A hinged hood has a clear front shell of about 7 kg, and behind it an opaque strip that hides the hinges and holds the shell's rear edge. The shell is 1,148.8 mm wide at its rim and 227.9 mm high; its sides lean inward by 2° and its upper edges have a radius of 22.9 mm. From the shell's rear edge, the fixed roof's lip is 186 mm to the rear and the hinge axis 150 mm, 15 mm below the strip's top. A steel bar will support the strip from inside. Plan for 500 a year.

The section is the same from front to rear, so no vacuum-forming mould is needed. A strip of 3 mm ABS, about 1,580 x 194 mm, is cut by laser and bent hot over a form at two corners.

The strip goes outside the shell with 0.1 mm for glue, which makes it 1,155 mm wide at the rim and 231 mm high, with the same 2° lean. Its inner bends have a radius of 22 mm, a little tighter than the shell's, so the two meet on their flats.

It laps the shell by 15 mm for the bond. At the rear it stops 7 mm before the roof's lip. When the hood opens, its top rear corner swings on a radius of √(29² + 15²) = 32.6 mm, and the lip is 36 mm from the axis: 3.4 mm remain. A strip 4 mm longer would strike it.

CAD program (build123d, mm):

```python
"""Hood band, shut, as it stands in the machine: x to the right, y to the rear, z up.

The shell's rear edge is at y = 538, the roof's lip at y = 724, and the hinge axis at y = 688, z = 1188.
"""

import math
from build123d import *

SHELL, DRAFT = 3, 3  # wall; default angle of lean(), not used here: the sides lean by HOOD_DRAFT
HOOD_LEFT = -1325
HOOD_RIGHT = -170
HOOD_RIM = 972
HOOD_TOP = 1203
HOOD_EDGE = 25
HOOD_DRAFT = 2
BAND_FRONT = 523
BAND_REAR = 717


def lean(high, draft=DRAFT):
    return high * math.tan(math.radians(draft))


def across(axis, a0, a1):
    return {"z": Plane.XY.offset(a0), "x": Plane.YZ.offset(a0), "y": Plane.XZ.offset(-a1)}[axis]


def outline(points):
    """A face through (u, v) or (u, v, corner radius)."""
    corners = [Vector(*p[:2]) for p in points]
    edges, ends = [], []
    for k, p in enumerate(points):
        here = corners[k]
        a, b = (corners[k - 1] - here).normalized(), (corners[(k + 1) % len(points)] - here).normalized()
        if len(p) > 2 and p[2]:
            half = math.radians(a.get_angle(b)) / 2
            ends.append((here + a * (p[2] / math.tan(half)), here + b * (p[2] / math.tan(half))))
            edges.append(Edge.make_three_point_arc(ends[-1][0], here + (a + b).normalized() * (p[2] / math.sin(half) - p[2]), ends[-1][1]))
        else:
            ends.append((here, here))
    edges += [Edge.make_line(ends[k - 1][1], ends[k][0]) for k in range(len(ends)) if (ends[k - 1][1] - ends[k][0]).length > 1e-6]
    face = Face(Wire(edges))
    return face if face.normal_at().Z > 0 else -face


def prism(points, a0, a1, axis="z", mode=Mode.ADD):
    plane = across(axis, a0, a1)
    extrude(plane * outline(points), a1 - a0, dir=plane.z_dir, mode=mode)


def strip(line, t, r):
    """Outline of a bent strip: the material lies left of the line."""
    points, near, far = [Vector(*p) for p in line], [], []
    lefts = [Vector(a.Y - b.Y, b.X - a.X).normalized() for a, b in zip(points, points[1:])]
    for k, p in enumerate(points):
        a, b = lefts[max(k - 1, 0)], lefts[min(k, len(lefts) - 1)]
        q, turn = p + (a + b) * (t / (1 + a.dot(b))), a.cross(b).Z
        radii = (0, 0) if abs(turn) < 1e-9 else (r + t, r) if turn > 0 else (r, r + t)
        near.append((p.X, p.Y, radii[0]))
        far.append((q.X, q.Y, radii[1]))
    return near + far[::-1]


def folded(line, t, a0, a1, axis, r=None, mode=Mode.ADD):
    prism(strip(line, t, r or t), a0, a1, axis, mode)


i = lean(HOOD_TOP - HOOD_RIM, HOOD_DRAFT)
with BuildPart() as part:
    folded([(HOOD_RIGHT, HOOD_RIM), (HOOD_RIGHT - i, HOOD_TOP), (HOOD_LEFT + i, HOOD_TOP), (HOOD_LEFT, HOOD_RIM)], SHELL, BAND_FRONT, BAND_REAR, "y", HOOD_EDGE - SHELL)

result = part.part
```
